Four ribs, about 240 mm apart, back each curved screen of a hammer mill and form a carriage that swings down 33 degrees for screen changes; four carriages a mill and 20 mills a year make 320 ribs. With the shaft's axis as datum and angles from the top toward the door, the screen's outside lies at radius 567 mm from 26 to 172.8 degrees and stands on a flat bar at its lower end, the 16 mm hinge screws sit 70 mm toward the door and 657 mm down, three 20 mm rods tie the ribs at radius 587 mm and 70, 105 and 140 degrees, a fourth, on which the lock rests and which the catch holds, lies at radius 660 mm and 33.4 degrees, and the outer ribs carry a roller on an M12 bolt at radius 655 mm and 38 degrees. The lock presses each roller with 725 N, and a blocked screen under 3 kPa pushes out with 3,000 x 1.08 x 0.764 / 4 = 0.62 kN a rib.

The rib has to follow the screen and tie hinge, rods and lock together in one plane. A flat profile does all of this, so it is laser-cut from 10 mm S355, and the holes for hinge and roller are drilled.

Its main part is a band from radius 567 to 607 mm, which bears on the back of the screen. The three rods pass through the middle of the band, where 20.4 mm holes leave 9.8 mm of steel on either side. The lower end is cut off radially at 172.8 degrees, so the flat bar under the screen lies square against it for welding.

The hinge and the lock lie outside the band. An eye of 25 mm radius reaches down to the hinge, with a 16.5 mm hole that turns freely on the screw. At the top an ear takes the fourth rod and the roller's bolt, 53 mm apart.

Only the outer ribs need hinge and roller, but all four are alike: one profile for 320 pieces costs two idle holes in the inner ones.

CAD program (build123d, mm):

```python
"""Carriage rib."""

from math import acos, asin, atan2, cos, degrees, dist, radians, sin, tan
from build123d import *

DECK_Z = 440
MOTOR_H = 368
RISER = 127
SHIM = (100, 120, 2)
SHAFT_Z = DECK_Z + RISER + SHIM[2] + MOTOR_H
PLATE_T = 10
THROAT_Y = 150
PIVOT_LUG_HOLE = 55
SEAT_R = 564
SCREEN_T = 3
SCREEN_ARC = (26, 172.8)
CRADLE_R = 607
CRADLE_ARC = (28, SCREEN_ARC[1])
CRADLE_T = 10
ROD_D, ROD_R, ROD_ANGLES = 20, 587, (70, 105, 140)
LOCK_ROLLER_R, LOCK_ROLLER_ANGLE, LOCK_ROLLER_HOLE = 655, 38, 12.5  # the lock presses on a roller of each outer rib, over the screen's seats
EYE_R = 25
EYE_HOLE = 16.5
HINGE = (-70, 280)
HINGE_ROOT_ANGLE = 162
LOCK_PIVOT = (-THROAT_Y - PLATE_T - PIVOT_LUG_HOLE, 1600)
LOCK_OVER_CENTRE = 12
TOP_ROD = (185, LOCK_OVER_CENTRE)
RIB_EAR = [(148, -52), (165, 32, 20), (256, 32, 18), (256, -40)]  # in the shut lock's coordinates


def sind(a):
    return sin(radians(a))


def cosd(a):
    return cos(radians(a))


def tand(a):
    return tan(radians(a))


def turned(point, angle, about=(0, 0)):
    u, v = point[0] - about[0], point[1] - about[1]
    return about[0] + u * cosd(angle) - v * sind(angle), about[1] + u * sind(angle) + v * cosd(angle)


def radial(r, angle, z=0):
    """(y, z) at an angle from the top toward the front, about a centre at height z."""
    return -r * sind(angle), z + r * cosd(angle)


def bearing_to(a, b):
    return degrees(atan2(b[1] - a[1], b[0] - a[0]))


def touching(point, centre, r, side):
    """Where a line from the point touches a circle; side 1 leaves the circle on its left."""
    angle = bearing_to(centre, point) + side * degrees(acos(r / dist(point, centre)))
    return centre[0] + r * cosd(angle), centre[1] + r * sind(angle)


class Outline(BaseSketchObject):
    """A polygon of corners (u, v) or rounded corners (u, v, radius)."""

    def __init__(self, corners, mode=Mode.ADD):
        area = sum(a[0] * b[1] - b[0] * a[1] for a, b in zip(corners, [*corners[1:], corners[0]]))
        corners = list(corners if area > 0 else reversed(corners))
        points, ends, arcs = [Vector(c[0], c[1]) for c in corners], [], []
        for i, (corner, p) in enumerate(zip(corners, points)):
            if len(corner) == 2:
                ends.append((p, p))
                continue
            a, b = (points[i - 1] - p).normalized(), (points[(i + 1) % len(points)] - p).normalized()
            half = a.get_angle(b) / 2
            ends.append((p + a * corner[2] / tand(half), p + b * corner[2] / tand(half)))
            arcs.append(Edge.make_three_point_arc(ends[-1][0], p + (a + b).normalized() * corner[2] * (1 / sind(half) - 1), ends[-1][1]))
        lines = [Edge.make_line(a[1], b[0]) for a, b in zip(ends, ends[1:] + ends[:1]) if (a[1] - b[0]).length > 1e-6]
        super().__init__(Face(Wire(lines + arcs)), 0, None, mode)


def holes(points, d):
    """Round holes in the sketch that is open."""
    with Locations(*points):
        Circle(d / 2, mode=Mode.SUBTRACT)


def eye(centre, r, first, last):
    """A round eye that runs out in straight flanks to two points, in the sketch that is open."""
    Outline([first, touching(first, centre, r, 1), touching(last, centre, r, -1), last])
    with Locations(centre):
        Circle(r)


def sector(r0, r1, a0, a1):
    """Part of a ring about the shaft, between two angles from the top, in the sketch that is open."""
    arcs = [Edge.make_three_point_arc(*[radial(r, a) for a in (a0, (a0 + a1) / 2, a1)]) for r in (r0, r1)]
    add(Face(Wire([*arcs, *[Edge.make_line(radial(r0, a), radial(r1, a)) for a in (a0, a1)]])))


def on_lock(at, swing=0):
    """(y, z) of a point of the front lock, when that is lifted by an angle."""
    return turned((LOCK_PIVOT[0] + at[0], LOCK_PIVOT[1] - at[1]), LOCK_ANGLE - swing, LOCK_PIVOT)


LOCK_ROLLER_AT = radial(LOCK_ROLLER_R, LOCK_ROLLER_ANGLE, SHAFT_Z)
LOCK_ANGLE = bearing_to(LOCK_PIVOT, LOCK_ROLLER_AT) + degrees(asin(LOCK_OVER_CENTRE / dist(LOCK_PIVOT, LOCK_ROLLER_AT)))

hinge = (HINGE[0], HINGE[1] - SHAFT_Z)
with BuildPart() as rib:
    with BuildSketch():
        sector(SEAT_R + SCREEN_T, CRADLE_R, *CRADLE_ARC)
        eye(hinge, EYE_R, radial(CRADLE_R, HINGE_ROOT_ANGLE), radial(CRADLE_R, CRADLE_ARC[1]))
        with Locations((0, -SHAFT_Z)):
            Outline([(*on_lock(corner), *corner[2:]) for corner in RIB_EAR])
            holes([on_lock(TOP_ROD)], ROD_D + 0.4)
            holes([LOCK_ROLLER_AT], LOCK_ROLLER_HOLE)
        holes([hinge], EYE_HOLE)
        holes([radial(ROD_R, a) for a in ROD_ANGLES], ROD_D + 0.4)
    extrude(amount=CRADLE_T / 2, both=True)

result = rib.part
```
